This shaft takes the output of a worm gearbox up to a pinion that turns a welding table. Heights count from the middle of the gearbox's wheel. The wheel's hub is bored 14 mm and reaches from -31.5 to 31.5; the pinion's hub is bored 15 mm and reaches from 55 to 76. Both have keyways for 5 mm keys. Between them the shaft passes a 21 mm bore. The pinion's teeth are centred at 74, on a 24 mm pitch radius. A stalled motor brings 22.5 N m; normal running takes about 9 N m. The shaft has no bearing of its own, and goes in from above. Yearly need: 300.

The pinion overhangs the gearbox, so bending governs. At a stall the tooth load is 22.5 / 0.024 / cos 20° = 1.0 kN, acting 42.5 mm above the hub. That gives 42 N m, or 157 MPa in the 14 mm section. C45 carries this, and running stress is about 40 % of it.

Between the hubs the shaft is a 20 mm collar, 23.5 mm long. It clears the 21 mm bore, stiffens the overhang and gives both hubs a shoulder.

The ends stop 0.5 and 0.3 mm short of the hub faces, so washers on M6 screws clamp the hubs and not the shaft. The key seats are 3 mm deep, for keys of 40 and 18 mm. The short key sees 3,000 N / (13 x 2) = 115 MPa at a stall.

It is turned from both ends, then the key seats are milled.

CAD program (CadQuery, mm):

```python
"""Pinion shaft; z = 0 lies 13 mm above the middle of the gearbox's wheel."""

import cadquery as cq

PITCH = {3: 0.5, 4: 0.7, 5: 0.8, 6: 1, 8: 1.25}  # ISO metric coarse
LEAD_IN = 0.5
PINION_Z = 61
MOTOR_Z = -13
GEARBOX_HUB = 31.5
GEARBOX_BORE = 14
PINION_BORE, PINION_HUB, PINION_SEAT_Z = 15, -19, 2  # the hub's end and the washer's seat, from the middle of the teeth
WHEEL_KEY = (5, 40, 3)
PINION_KEY = (5, 18, 3)
SHAFT_START = MOTOR_Z - GEARBOX_HUB + 0.5
SHAFT_END = PINION_Z + PINION_SEAT_Z - 0.3
COLLAR_START = MOTOR_Z + GEARBOX_HUB
COLLAR_END = PINION_Z + PINION_HUB
SHAFT_KEYS = [(WHEEL_KEY, GEARBOX_BORE, MOTOR_Z), (PINION_KEY, PINION_BORE, PINION_Z + (PINION_HUB + PINION_SEAT_Z) / 2)]
TAP, TAP_DEPTH = 6, 12


def rod(z, d, length):
    """A cylinder on the shaft's axis; a negative length goes down."""
    return cq.Workplane("XY", origin=(0, 0, z)).circle(d / 2).extrude(length)


shaft = (
    rod(SHAFT_START, GEARBOX_BORE - 0.02, COLLAR_START - SHAFT_START)
    .union(rod(COLLAR_START, 20, COLLAR_END - COLLAR_START))
    .union(rod(COLLAR_END, PINION_BORE - 0.02, SHAFT_END - COLLAR_END))
)
shaft = shaft.edges("%CIRCLE").edges("<Z or >Z").chamfer(LEAD_IN)
shaft = shaft.edges("%CIRCLE").edges(cq.selectors.RadiusNthSelector(-1)).chamfer(LEAD_IN)

for (width, length, depth), d, z in SHAFT_KEYS:
    keyway = (
        cq.Workplane("YZ", origin=(d / 2 - depth, 0, z))
        .slot2D(length, width, 90)
        .extrude(depth + 1)
    )
    shaft = shaft.cut(keyway)

# tapped holes in both ends, each with its tap drill going three pitches deeper
for z, way in ((SHAFT_START, 1), (SHAFT_END, -1)):
    shaft = shaft.cut(rod(z, TAP, way * TAP_DEPTH))
    shaft = shaft.cut(rod(z, TAP - PITCH[TAP], way * (TAP_DEPTH + 3 * PITCH[TAP])))

result = shaft
```
